A long shaft carries the drive of a robot's tool flange from the elbow to the wrist. It runs inside a second, rotating tube.

Places run forward from the rear end of the rear hub.
- Rear hub: splined from 0 to 30. Front hub: splined from 1,004 to 1,031. Both have 16 teeth, module 1, 25°, and are open to 14 mm between the teeth, with a 0.5 mm chamfer at the mouth.
- The front hub belongs to the wrist, which must draw off forward and go back on without sight of the spline. So the front spline stays free, while the rear one is bedded in retaining compound and holds the shaft.
- Tube: 22 mm bore, from 59.5 to 975.
- A lip seal for a 20 mm shaft sits at each end of the tube, at 52 to 59 and 975.5 to 982.5. The shaft goes in from the front, through the rear one; the front one is then slid on over the front spline. Oil lies outside the seals; the tube stays dry.
- Torque: 17 N·m rated, 34 N·m peak; up to 400 rpm, both ways.
- 1,500 a year.

The tube's bore and the seals settle the diameter: 20 mm leaves a gap of 1 mm all round. Over 1 m the shaft sags about 0.2 mm under its own weight. Straightened to 0.3 mm, it still runs clear.

It is turned from quenched and tempered 42CrMo4 bar, 1,027 mm long. The splines are 18 mm over their tips, so they pass through the seals without touching the lips while the shaft is in the middle. Where it lies 1 mm low in the tube, the tips of the rear spline are 9 + 1 = 10 mm from the middle and rub on the lip, so the edges of the teeth must be rounded; the model still has them sharp. A short cone behind each spline then opens the lip. Each end also starts with a cone, which finds the hub. The shaft can lie 1 mm low in the tube, so a cone that started at 15 mm, as wide as the chamfered mouth of the hub, would butt against the hub's teeth. Both cones therefore start at 12 mm and reach the tips of the spline over a length of 2.5 mm; they catch a hub that is up to (15 − 12) / 2 = 1.5 mm off centre.

Behind each spline a neck of 13 mm lets the hob run out. It is the weakest section, at 16 × 34,000 / (π × 13³) = 79 MPa in peak torque.

The seals run on two tracks 26.7 mm long, induction-hardened and ground to 19.9 mm. They lie just below the body, which stays as turned; the wheel is plunged into each track and must keep off the body.

The model, in CadQuery:

```python
"""Inner shaft. z runs forward; the rear end of the rear hub, from which the brief counts, is at z = 113."""

import math
import cadquery as cq


def polar(radius, angle):
    return radius * math.cos(math.radians(angle)), radius * math.sin(math.radians(angle))


SHAFT_SEAL_BORE = 20
MODULE, TEETH, PLAY, ANGLE = 1, 16, 0.07, 25  # play: what each tooth is thinned by
HOB_RELIEF = 13
START, END = 116.5, 1143.5
SHAFT_D, RELIEF_D = SHAFT_SEAL_BORE, 13
SPLINE_LONG, SPLINE_CONE, SPLINE_NOSE = 14, 2.5, 12  # the cone starts at the nose's diameter, to find a hub that is out of sight and up to 1.5 off centre
TRACK_D = SHAFT_SEAL_BORE - 0.1
TRACK_CONE = 3.5
TRACK_LONG = 30
TIP_D = MODULE * (TEETH + 2)


def half_gap(radius):
    """Half the angle of the gap between two involute teeth at a radius, in degrees."""
    pitch_r, angle = MODULE * TEETH / 2, math.radians(ANGLE)
    involute = lambda a: math.tan(a) - a
    tooth = MODULE * math.pi / 2 - PLAY
    return math.degrees(math.pi / TEETH - tooth / 2 / pitch_r - involute(angle) + involute(math.acos(min(1, pitch_r * math.cos(angle) / radius))))


def spur_gaps(start, end):
    """The ring to cut from the blank's rim to leave the teeth; the first gap lies on +x."""
    tip = TIP_D / 2
    root = tip - 2.25 * MODULE
    low = max(root, MODULE * TEETH / 2 * math.cos(math.radians(ANGLE)))
    middle, top = 0.6 * low + 0.4 * tip, tip + 0.05
    point = lambda r, side, gap: polar(r, 360 * gap / TEETH + side * half_gap(r))
    ring = cq.Workplane("XY", origin=(0, 0, start)).circle(tip + 1).moveTo(*point(top, 1, -1))
    for k in range(TEETH):
        ring = (
            ring.lineTo(*point(top, -1, k))
            .threePointArc(point(middle, -1, k), point(low, -1, k))
            .lineTo(*point(root, -1, k))
            .lineTo(*point(root, 1, k))
            .lineTo(*point(low, 1, k))
            .threePointArc(point(middle, 1, k), point(top, 1, k))
        )
    return ring.close().extrude(end - start)


# A body that is thicker than the splines begins with a cone, which opens the lip of a seal.
relief_end = SPLINE_LONG + HOB_RELIEF
track_start = relief_end + TRACK_CONE * (TRACK_D - TIP_D) / (SHAFT_D - TIP_D)
track_end = relief_end + TRACK_LONG
# (diameter, distance from the end of the shaft)
steps = [
    (0, 0),
    (SPLINE_NOSE, 0),
    (TIP_D, SPLINE_CONE),
    (TIP_D, SPLINE_LONG),
    (RELIEF_D, SPLINE_LONG),
    (RELIEF_D, relief_end),
    (TIP_D, relief_end),
    (TRACK_D, track_start),
    (TRACK_D, track_end),
    (SHAFT_D, track_end),
]
profile = [(d / 2, START + z) for d, z in steps] + [(d / 2, END - z) for d, z in reversed(steps)]

shaft = (
    cq.Workplane("XZ")
    .polyline(profile)
    .close()
    .revolve(360, (0, 0), (0, 1))
    .cut(spur_gaps(START, START + SPLINE_LONG))
    .cut(spur_gaps(END - SPLINE_LONG, END))
)

result = shaft
```
